The hollow spindle of a rotary table joins faceplate, worm wheel and disc clamp. Stations run rearward from the main bearing's front face; angles are about the axis.

- Bearing: inner ring 200 × 25, at 0 to 25. It alone carries the spindle, and a spacer behind must clamp it.
- Lip seal for a 215 shaft, −14 to −2.
- Faceplate: bore 150, −50 to −16; eight M10 screws on 176 from 22.5°; two 10 mm dowels on 190 at 11° and 191°.
- Spacer and wheel: bore 150, 25 to 71; eight M10 screws on 176 from 0°; two 10 mm dowels on 176 at 22.5° and 202.5°.
- Clamp discs and shim: bore 108.2, 88.1 to 94.5; then an end ring, bore 108, to 99. Eighteen M8 screws on 126.
- Fixtures centre in 130 H7, 30 deep from −50.
- 90 mm bar passes through.
- Clamped torque 2,400 Nm.
- 50 a year.

Every seat is round and shares one axis, so the spindle is turned from 42CrMo4 and its seats are ground. Undercuts, 2 wide and 0.5 deep, let the wheel run out at the ground shoulders.

The bore is 101, which leaves 5.5 all round a 90 mm bar. The 150 mm tube round it sees about 5 MPa in torsion (2,400 Nm over some 500 cm³ of section modulus).

One flange, 215 × 16, does three jobs: the faceplate sits on its front, the seal runs on its rim and the bearing rests against its back. The 200 mm step is ground to the width of the bearing supplied; if it were longer, the spacer would miss the inner ring.

The two sets of M10 holes are drilled 24 and 22 deep into 41 mm of steel. At the same angle they would meet, hence the 22.5° between them.

The nose ends 0.5 below the faceplate's face, so fixtures rest on the plate. Two faceplate dowels can take the torque alone: 2,400 / 0.19 = 12.6 kN each.

The part in CadQuery (millimetres):

```python
"""Spindle."""

import cadquery as cq

PITCH = {8: 1.25, 10: 1.5}
TAP_DRILL = {8: 6.8, 10: 8.5}
SPIGOT_PLAY = 0.02
RELIEF_W, RELIEF_DEPTH = 2, 0.5  # undercuts at ground shoulders
FACEPLATE_FRONT = -50
LOCATING_BORE, LOCATING_DEPTH, THROUGH_BORE = 130, 30, 101
SPINDLE_D, FLANGE_D, FLANGE_FRONT, PILOT_D = 150, 215, -16, 108
BEARING_BORE = 200
BEARING_W = 25
SPINDLE_PCD = 176
# Bolt circles: count, diameter, start angle
FACEPLATE_SCREWS = (8, SPINDLE_PCD, 22.5)
WHEEL_SCREWS = (8, SPINDLE_PCD, 0)
DOWEL_D = 10
DOWEL_GRIP = 10
WHEEL_DOWELS = (2, SPINDLE_PCD, 22.5)
FACEPLATE_DOWELS = (2, 190, 11)
CLAMP_WALL, DISC_PAIRS, DISC_T, DISC_GAP, DISC_SHIM_T = 90, 3, 0.8, 0.1, 2
SPACER_T = DISC_T + 2 * DISC_GAP
DISC_PITCH = DISC_T + SPACER_T
DISC_STATIONS = [CLAMP_WALL + k * DISC_PITCH for k in range(DISC_PAIRS)]
SPINDLE_BACK = CLAMP_WALL + DISC_GAP - DISC_SHIM_T
DISC_RING_FRONT = DISC_STATIONS[-1] + DISC_GAP + DISC_T
DISC_SCREWS = (18, 126, 0)


def holes(body, circle, z, way, *steps):
    """Holes on a bolt circle, from z along way (1 or -1); each step is (diameter, depth)."""
    count, diameter, start = circle
    for d, depth in steps:
        body = body.cut(
            cq.Workplane("XY", origin=(0, 0, z))
            .polarArray(diameter / 2, start, 360, count)
            .circle(d / 2)
            .extrude(way * depth)
        )
    return body


def tapped(body, circle, z, way, d, depth):
    """Blind threads, drilled three pitches deeper."""
    return holes(body, circle, z, way, (d, depth), (TAP_DRILL[d], depth + round(3 * PITCH[d])))


def relief(body, d, z, way):
    """The grinding wheel's undercut at a shoulder; it runs from z along way (1 or -1), in a shaft or a bore."""
    return body.cut(
        cq.Workplane("XY", origin=(0, 0, z))
        .circle(d / 2 + RELIEF_DEPTH)
        .circle(d / 2 - RELIEF_DEPTH)
        .extrude(way * RELIEF_W)
    )


# The step behind the bearing is ground to that bearing's width, so that the wheel's spacer nips the inner ring
nose, seat, pilot = FACEPLATE_FRONT + 0.5, SPINDLE_D - SPIGOT_PLAY, PILOT_D - SPIGOT_PLAY
floor = FACEPLATE_FRONT + LOCATING_DEPTH
back = DISC_RING_FRONT + 4

# Half section as (radius, z), with its chamfers
spindle = (
    cq.Workplane("XZ")
    .polyline([
        (LOCATING_BORE / 2, nose + 1), (LOCATING_BORE / 2 + 1, nose),
        (seat / 2 - 1, nose), (seat / 2, nose + 1),
        (seat / 2, FLANGE_FRONT),
        (FLANGE_D / 2 - 1.5, FLANGE_FRONT), (FLANGE_D / 2, FLANGE_FRONT + 1.5),
        (FLANGE_D / 2, 0),
        (BEARING_BORE / 2, 0),
        (BEARING_BORE / 2, BEARING_W - 1), (BEARING_BORE / 2 - 1, BEARING_W),
        (seat / 2, BEARING_W),
        (seat / 2, SPINDLE_BACK - 1), (seat / 2 - 1, SPINDLE_BACK),
        (pilot / 2, SPINDLE_BACK),
        (pilot / 2, back - 0.5), (pilot / 2 - 0.5, back),
        (THROUGH_BORE / 2, back),
        (THROUGH_BORE / 2, floor + 1), (THROUGH_BORE / 2 + 1, floor),
        (LOCATING_BORE / 2, floor),
    ])
    .close()
    .revolve(360, (0, 0), (0, 1))
)

for d, z, way in ((seat, FLANGE_FRONT, -1), (BEARING_BORE, 0, 1), (seat, BEARING_W, 1), (pilot, SPINDLE_BACK, 1),
                  (LOCATING_BORE, floor, -1)):
    spindle = relief(spindle, d, z, way)

spindle = tapped(spindle, FACEPLATE_SCREWS, FLANGE_FRONT, 1, 10, 20)
spindle = tapped(spindle, WHEEL_SCREWS, BEARING_W, -1, 10, 18)
spindle = tapped(spindle, DISC_SCREWS, SPINDLE_BACK, -1, 8, 18)
spindle = holes(spindle, FACEPLATE_DOWELS, FLANGE_FRONT, 1, (DOWEL_D, DOWEL_GRIP))
spindle = holes(spindle, WHEEL_DOWELS, BEARING_W, -1, (DOWEL_D, DOWEL_GRIP))

result = spindle
```
